This is the platform of a fixed 19-inch cabinet shelf, 4,000 a year, black, for dry indoor air: it carries 120 kg evenly spread, lets boxes overhang it, is open to air over at least 4% of its top, and stays within 25 mm of height and 350 mm of depth. Measured from its centre, four M6 screws with 12 mm washers hold it to upright faces 466.5 to 467.5 mm apart, which can be drawn in 1.5 mm each; the screws sit 65 to 85 mm or 115 to 140 mm to front and rear. Two ribs under it, 312.7 mm long and 16 mm deep, fill the strips 71 to 96 mm left and right, their flat ends bearing front and rear, and an M5 earth screw enters from behind, 180 mm to the right.

Boxes overhang, so the top is flat and every edge folds down. I use 1.0 mm mild steel, turret punched, folded and welded at the corners, then powder coated, with the earth thread and a 14 mm circle round it on the rear face masked, so that the bonding braid's lug meets bare metal; 4,000 a year is too few for a die this large.

At 465 mm wide it meets the uprights once they are drawn in. A depth of 315 mm puts 313 mm between the front and rear flanges, so the ribs fit with 0.3 mm of play. Evenly spread, 1,177 N gives 1,177 × 0.465 / 8 = 68 N·m across the cabinet. The 10 mm return lips serve as lower chords: 34 N·m each over 21 mm is 1.6 kN, at most 163 MPa.

Two 7 mm slots at each end of a side flange cover both screw ranges and keep a 12.5 mm bridge between them. Twelve slanted vents open 4.6% and leave 41 mm between columns for the ribs. A drawn collar gives the earth screw 2.1 mm of thread.

The part in FreeCAD (millimetres):

```python
"""Tray."""

import math

import FreeCAD as App
import Part
from FreeCAD import Vector

WIDTH, DEPTH, HEIGHT = 465, 315, 22
SHEET = 1  # tray and stiffeners
BEND_R = 1  # inside, all bends
LIP = 10  # return lips, the lower chords of all four flanges
SIDE_LIP_L = 196  # the side lips run past the inner slots, and leave the brake's punch room at the corners
LIP_RELIEF = 3  # width of the round-ended cut at each end of a side lip
SEAM = 0.3  # root gap of the corner welds
RELIEF = 2.4  # where two bends meet; the corner weld that fills it, ground flush, is not drawn
VENT_L, VENT_W, VENT_ANGLE = 65, 9, -45
VENT_COLUMNS, VENT_ROWS = 4, 3
VENT_PITCH_X, VENT_PITCH_Y = 90, 70
VENT_Y = 6  # the field lies a little toward the rear
SLOT_W = 7  # clearance for the M6 screws of 19-inch (IEC 60297) cage nuts
SLOT_Z = HEIGHT / 2
SLOTS = [(74.5, 38), (128.5, 45)]  # middle from the shelf's centre, and length; mirrored front to rear
EARTH_X, EARTH_Z = 180, HEIGHT / 2  # earth point in the rear flange, for the cabinet's bonding braid
EARTH_THREAD, EARTH_COLLAR = 5, 1.1  # M5 in a drawn collar of this height
OUTER_R = BEND_R + SHEET
SIDE_L = DEPTH - 2 * (SHEET + SEAM)  # the side flanges butt behind the front and rear flanges
LIP_L = WIDTH - 2 * (SHEET + SEAM)  # the long lips lie between the side flanges

X, Y, Z = Vector(1, 0, 0), Vector(0, 1, 0), Vector(0, 0, 1)


def block(length, width, height, centre):
    """A box about its centre."""
    corner = centre - Vector(length / 2, width / 2, height / 2)
    return Part.makeBox(length, width, height, corner)


def slot(centre, direction, length, width, depth):
    """A round-ended slot of this overall length, extruded by the vector depth."""
    r = width / 2
    along = direction * (length / 2 - r)
    tip = direction * r
    side = depth.cross(direction).normalize() * r
    a, b = centre - along, centre + along
    wire = Part.Wire([
        Part.Arc(a + side, a - tip, a - side).toShape(),
        Part.LineSegment(a - side, b - side).toShape(),
        Part.Arc(b - side, b + tip, b + side).toShape(),
        Part.LineSegment(b + side, a + side).toShape(),
    ])
    return Part.Face(wire).extrude(depth)


def bent_sheet(span, height, length):
    """A closed, round-cornered tube of sheet along Y, with its top at HEIGHT."""

    def bar(radius):
        inset = 2 * (OUTER_R - radius)
        solid = block(span - inset, length, height - inset, Vector(0, 0, HEIGHT - height / 2))
        corners = [e for e in solid.Edges if abs(e.tangentAt(e.FirstParameter).y) > 0.5]
        return solid.makeFillet(radius, corners)

    return bar(OUTER_R).cut(bar(BEND_R))


def lipped_deck(span, length):
    """The deck, with a flange and its return lip at each end."""
    opening = block(span - 2 * LIP, length, SHEET, Vector(0, 0, SHEET / 2))
    return bent_sheet(span, HEIGHT, length).cut(opening)


# Deck with the front and rear flanges
tray = lipped_deck(DEPTH, LIP_L).rotated(Vector(0, 0, 0), Z, 90)

# Deck cut back to where the side bends begin
tray = tray.cut([
    block(2 * OUTER_R, DEPTH, 2 * OUTER_R, Vector(x, 0, HEIGHT))
    for x in (-WIDTH / 2, WIDTH / 2)
])

# Ends of the front and rear flanges, which close the corners
tray = tray.fuse([
    block(WIDTH, SHEET, HEIGHT - 2 * OUTER_R, Vector(0, y, HEIGHT / 2))
    for y in (-(DEPTH - SHEET) / 2, (DEPTH - SHEET) / 2)
])

# Side flanges
side_flanges = bent_sheet(WIDTH, 2 * HEIGHT, SIDE_L).cut(
    block(WIDTH, DEPTH, HEIGHT, Vector(0, 0, -HEIGHT / 2))
)
tray = tray.fuse(side_flanges).removeSplitter()

# Their middles, cut free between two reliefs and folded in as lips
lip_zone = block(WIDTH, SIDE_LIP_L, OUTER_R, Vector(0, 0, OUTER_R / 2))
lip_reliefs = [
    slot(Vector(-WIDTH / 2, y, 0), Z, 2 * OUTER_R + LIP_RELIEF, LIP_RELIEF, X * WIDTH)
    for y in (-(SIDE_LIP_L + LIP_RELIEF) / 2, (SIDE_LIP_L + LIP_RELIEF) / 2)
]
side_lips = lipped_deck(WIDTH, SIDE_LIP_L).common(lip_zone)
tray = tray.cut(lip_zone).cut(lip_reliefs).fuse(side_lips).removeSplitter()

# Corner reliefs
tray = tray.cut([
    block(2 * RELIEF, 2 * RELIEF, 2 * RELIEF, Vector(x, y, HEIGHT))
    for x in (-WIDTH / 2, WIDTH / 2)
    for y in (-DEPTH / 2, DEPTH / 2)
])

# Vents
angle = math.radians(VENT_ANGLE)
vent_direction = Vector(math.cos(angle), math.sin(angle), 0)
vents = []
for column in range(VENT_COLUMNS):
    for row in range(VENT_ROWS):
        x = (column - (VENT_COLUMNS - 1) / 2) * VENT_PITCH_X
        y = VENT_Y + (row - (VENT_ROWS - 1) / 2) * VENT_PITCH_Y
        vents.append(slot(Vector(x, y, HEIGHT), vent_direction, VENT_L, VENT_W, Z * -SHEET))
tray = tray.cut(vents)

# Mounting slots
for y, length in SLOTS:
    tray = tray.cut([
        slot(Vector(-WIDTH / 2, middle, SLOT_Z), Y, length, SLOT_W, X * WIDTH)
        for middle in (-y, y)
    ])

# Earth point: a tapped collar, drawn inward
earth = Vector(EARTH_X, DEPTH / 2, EARTH_Z)
collar = Part.makeCylinder((EARTH_THREAD + SHEET) / 2, SHEET + EARTH_COLLAR, earth, Y * -1)
bore = Part.makeCylinder(EARTH_THREAD / 2, SHEET + EARTH_COLLAR, earth, Y * -1)
tray = tray.fuse(collar).cut(bore)

result = tray.removeSplitter()
Part.show(result)
```
